The ring of a mobile head scanner, about 125 kg, slides along its base. This plate joins the ring to the slide. x is from the centreline, y from the base's front, z from the floor.

- Below: two uprights, 20 wide, at x ±202, tops at z 415, with M10 threads at y 428, 453, 560 and 585. Cables rise through the left one, centred on y 523, in a bundle about 25 across.
- The deck's screw heads reach z 413, and the part travels over them.
- Above: the ring frame's two feet, with M10 threads at (±165, 482) and 8 mm dowels at (±205, 482), and two gussets with M10 threads at x ±235, y 530 and 615.
- A cover, 532 wide from y 412 to 657, stands on it.
- Someone may push the ring with 250 N, 935 mm above the uprights.
- The ring must return to the same place after removal.

30 a year.

Only 2 mm separates this plate from the deck's screw heads, so no screw head may hang below it. The six screws that go up into feet and gussets are sunk 10 mm into its underside. A thickness of 15 mm leaves 5 mm of metal under their heads. The eight screws into the uprights go down from above through 11 mm holes.

The feet stand almost over the uprights, so the ring's weight hardly bends the plate. A push of 250 N at 935 mm makes 234 N m, which the feet at y 482 and the rear gusset screws at y 615 share as a pair of forces.

It is 6061, 540 × 293 mm, a little larger than the cover all round, with a 2 mm chamfer on the visible top edge. The blank is laser-cut, then milled from below. The 8 mm dowel holes are reamed through plate and frame together, so the two stay a pair and the ring keeps its place on the plate. But with the deck so close below, the sunk screws can't be reached, and the ring comes off with the plate. The M10 screws into the uprights have 1 mm of play in their 11 mm holes, and alone would let the ring go back up to 1 mm from where it was. So a 6 mm dowel, 24 long, joins the plate to each upright at (±202, 440.5), midway between the two front screws and 1.5 mm clear of their 16 mm heads. Its hole is reamed through plate and upright together, 12 mm deep into the upright, with the plate screwed down and the ring not yet on it. The uprights' designer is asked to leave that spot solid for it, and the uprights stay with their plate. A 32 mm hole passes the cables and their grommet.

The part in build123d (millimetres):

```python
"""Saddle plate. Its underside is z = 0, 415 above the floor; x and y are the machine's."""

from build123d import *

CHAIN_PORT_D = 32
RAIL_X = 202
BLADE_Y = 500
BLADE_SCREWS, BLADE_GAP = (-72, -47, 60, 85), (5, 41)
SADDLE_T = 15
SADDLE_X = 270
SADDLE_Y = (392, 685)
GUSSET_X = 235
GUSSET_FOOT_Y = (530, 615)
LEG_SCREW_X = 165
LEG_DOWEL_X = 205
FRAME_Y = 467
FRAME_T = 30
CLEAR = {3: 3.4, 4: 4.5, 5: 5.5, 6: 6.6, 8: 9, 10: 11}
HEAD = {3: 5.5, 4: 7, 5: 8.5, 6: 10, 8: 13, 10: 16}
SIDES = (-1, 1)
HIGH = (Align.CENTER, Align.CENTER, Align.MAX)
FLIP = Rot(180, 0, 0)


def spots(points, z=0, frames=(Pos(),), flip=False):
    return [frame * Pos(x, y, z) * (FLIP if flip else Pos()) for frame in frames for x, y in points]


def bore(d, depth):
    Cylinder(d / 2, depth, align=HIGH, mode=Mode.SUBTRACT)


def counterbore(d, depth, sink):
    bore(CLEAR[d], depth)
    bore(HEAD[d] + 1, sink)


BLADE_HOLES = [(s * RAIL_X, BLADE_Y + y) for s in SIDES for y in BLADE_SCREWS]
BLADE_DOWELS = [(s * RAIL_X, BLADE_Y + sum(BLADE_SCREWS[:2]) / 2) for s in SIDES]  # reamed through plate and uprights together
SADDLE_BOLTS = [(s * x, y) for s in SIDES for x, y in [(LEG_SCREW_X, FRAME_Y + FRAME_T / 2), *[(GUSSET_X, y) for y in GUSSET_FOOT_Y]]]
SADDLE_DOWELS = [(s * LEG_DOWEL_X, FRAME_Y + FRAME_T / 2) for s in SIDES]
CABLE_GAP_Y = BLADE_Y + sum(BLADE_GAP) / 2
SADDLE_PORT, SADDLE_EDGE = (-RAIL_X, CABLE_GAP_Y), 2

with BuildPart() as plate:
    with BuildSketch():
        with Locations((0, sum(SADDLE_Y) / 2)):
            RectangleRounded(2 * SADDLE_X, SADDLE_Y[1] - SADDLE_Y[0], 4)
        with Locations(SADDLE_PORT):
            Circle(CHAIN_PORT_D / 2, mode=Mode.SUBTRACT)
    extrude(amount=SADDLE_T)
    chamfer(plate.faces().sort_by(Axis.Z)[-1].outer_wire().edges(), SADDLE_EDGE)
    with Locations(*spots(BLADE_HOLES, SADDLE_T)):
        bore(CLEAR[10], SADDLE_T)
    with Locations(*spots(SADDLE_BOLTS, 0, flip=True)):
        counterbore(10, SADDLE_T, 10)
    with Locations(*spots(SADDLE_DOWELS, SADDLE_T)):
        bore(8, SADDLE_T)
    with Locations(*spots(BLADE_DOWELS, SADDLE_T)):
        bore(6, SADDLE_T)

result = plate.part
```
